Four rubber bands, 2 mm wide, that reopen a wearer's fingers need a fixed end under a forearm shell. Datum: the shell's elbow end, centre of its flat underside; x toward the wrist, y toward the little finger.

The underside is 24 mm wide, then its flanks rise 15 mm in 21. It offers an M4 hole at x = 14 and a pocket, 4.3 × 8.3 mm and 2 deep, rooted at x = 56.2 and leaning 45° toward the wrist. A 25 × 1.2 mm strap crosses at x = 39, between shell and anchor, and must stay on when open.

The bands pull toward the wrist, up to 25 N each. As drawn, they slope 11 to 16° away from the shell, to a crossbar below the fingers that meets a table too. From x = 103 to 157 a bracket fills the thumb side, down to 23 mm below the underside at y = -34; the bands must miss it. The forearm may rest on a table with 70 N on this part, without loading the bands' seats. We build 100 a year.

Two jobs share one PLA print: holding the bands and keeping the strap. A 7 mm thick wall crosses the shell's elbow end and bears on the underside and one flank. Two stems hang from it at y = 0 and 25, away from the bracket, each with a T hook for two bands.

It prints solid on the wall's back, so the beads run along stems and hooks. Two bands at 25 N act 9.5 mm below the wall: 50 × 9.5 = 475 N mm on a 7 × 7 mm stem, or 8 MPa.

Each stem runs on 6 mm below the hooks' lips and ends as a rounded skid. On a table the skids touch first, and the bands stay free.

A foot 6.5 mm thick runs forward over the strap and thins to 4 mm. Its channel, 27 × 1.6 mm, is shut by the screw at one end and by a hooked key at the other, so the strap cannot leave sideways.

CAD program (CadQuery, mm):

```python
"""Band anchor, drawn in the frame of the forearm support, which is the brief's shell.

x = 0 is the shell's wrist end, so its elbow end lies at x = -170; its underside lies at z = -8, and z points to the arm.
"""

import cadquery as cq

CLEAR = 4.5
PLAY = 0.3
WEB_T = 1.2
WEB_SLOT = (27, 3)
SUPPORT_L = 170
SUPPORT_W = 66
SPINE_W, SPINE_T, FLANK_RISE = 24, 8, 15
KEY_L, KEY_W, KEY_H = 4, 8, 1.8  # of the hooked key
ELBOW_STRAP_X = -131
ANCHOR_SCREW = -156
ANCHOR_FOOT, KEEPER_W, KEEPER_T, KEEPER_END = (13, 6.5), 10, 4, -110
HOOK_D, HOOK_Z, HOOK_W, HOOK_LIP = 7, -24, 5, (2.5, 11)
STEM_Y, STEM_W, SKID_Z = (0, 25), 7, -35.5  # toward the little finger, so that the bands pass the thumb bracket
HOOK_X = HOOK_D / 2 - SUPPORT_L


def key(x):
    """The tongue by which a foot is located in the support's floor; its root lies at x. It leans 45 degrees toward the wrist, and so hooks over the floor."""
    half = KEY_L / 2
    return (
        cq.Workplane("XZ", origin=(x, 0, -SPINE_T))
        .polyline([(-half, 0), (half, 0), (half + KEY_H, KEY_H), (KEY_H - half, KEY_H)])
        .close()
        .extrude(KEY_W / 2, both=True)
        .edges("|X")
        .edges(">Z")
        .chamfer(PLAY)
    )


ANCHOR_KEY = KEEPER_END - KEY_L / 2 - KEY_H


def strap_relief(x, width):
    """The way of a strap between the support and a foot that is screwed under it."""
    half, deep = WEB_SLOT[0] / 2, WEB_T + 0.4
    return (
        cq.Workplane("XZ", origin=(x, 0, -SPINE_T))
        .polyline([(-half - deep, 0), (-half, -deep), (half, -deep), (half + deep, 0)])
        .close()
        .extrude(width, both=True)
    )


# its hooks lie at the shell's elbow end, so far back that no band goes slack
width, thick = ANCHOR_FOOT
back, under, outer = -SUPPORT_L, -SPINE_T - thick, STEM_Y[1] + STEM_W / 2
flank = FLANK_RISE * (2 * STEM_Y[1] - SPINE_W) / (SUPPORT_W - SPINE_W) - SPINE_T
land = ELBOW_STRAP_X - WEB_SLOT[0] / 2

# The wall bears on the support's spine and on its flank. Each stem ends in a skid, so a resting arm loads no hook.
end = cq.Workplane("YZ", origin=(back, 0, 0))
wall = (
    end.polyline([(0, under), (outer, under), (outer, flank), (STEM_Y[1], flank), (SPINE_W / 2, -SPINE_T), (0, -SPINE_T)])
    .close()
    .extrude(HOOK_D)
)
stems = (
    end.pushPoints([(y, (SKID_Z - SPINE_T) / 2) for y in STEM_Y])
    .slot2D(-SKID_Z - SPINE_T, STEM_W, 90)
    .extrude(HOOK_D)
)
lips = (
    end.pushPoints([(y + side * (STEM_W / 2 + HOOK_W + HOOK_LIP[0] / 2), HOOK_Z) for y in STEM_Y for side in (-1, 1)])
    .rect(*HOOK_LIP)
    .extrude(HOOK_D)
    .edges("|X")
    .fillet(1.2)
)
hooks = (
    cq.Workplane("XY", origin=(HOOK_X, 0, HOOK_Z))
    .pushPoints([(0, y) for y in STEM_Y])
    .box(HOOK_D, STEM_W + 2 * HOOK_W, HOOK_D)
    .edges("|Y")
    .chamfer(HOOK_D / (2 + 2**0.5))  # to a regular octagon
)

# The foot runs on as the elbow strap's keeper: the screw shuts its channel at one end, and the hooked key at the other.
brace = STEM_Y[1] - STEM_W / 2
foot = (
    cq.Workplane("XY", origin=(0, 0, under))
    .polyline([
        (back, -width / 2), (ANCHOR_SCREW, -width / 2), (land, -KEEPER_W / 2), (KEEPER_END, -KEEPER_W / 2),
        (KEEPER_END, KEEPER_W / 2), (land, KEEPER_W / 2), (back + HOOK_D, brace), (back, brace),
    ])
    .close()
    .extrude(thick)
)
keeper_slope = (
    cq.Workplane("XZ")
    .polyline([(land, under), (KEEPER_END, under), (KEEPER_END, -SPINE_T - KEEPER_T)])
    .close()
    .extrude(width, both=True)
)
screw_hole = cq.Workplane("XY", origin=(ANCHOR_SCREW, 0, under)).circle(CLEAR / 2).extrude(thick)

result = (
    wall.union(stems)
    .union(lips)
    .union(hooks)
    .union(foot)
    .cut(keeper_slope)
    .cut(strap_relief(ELBOW_STRAP_X, width))
    .union(key(ANCHOR_KEY))
    .cut(screw_hole)
)
```
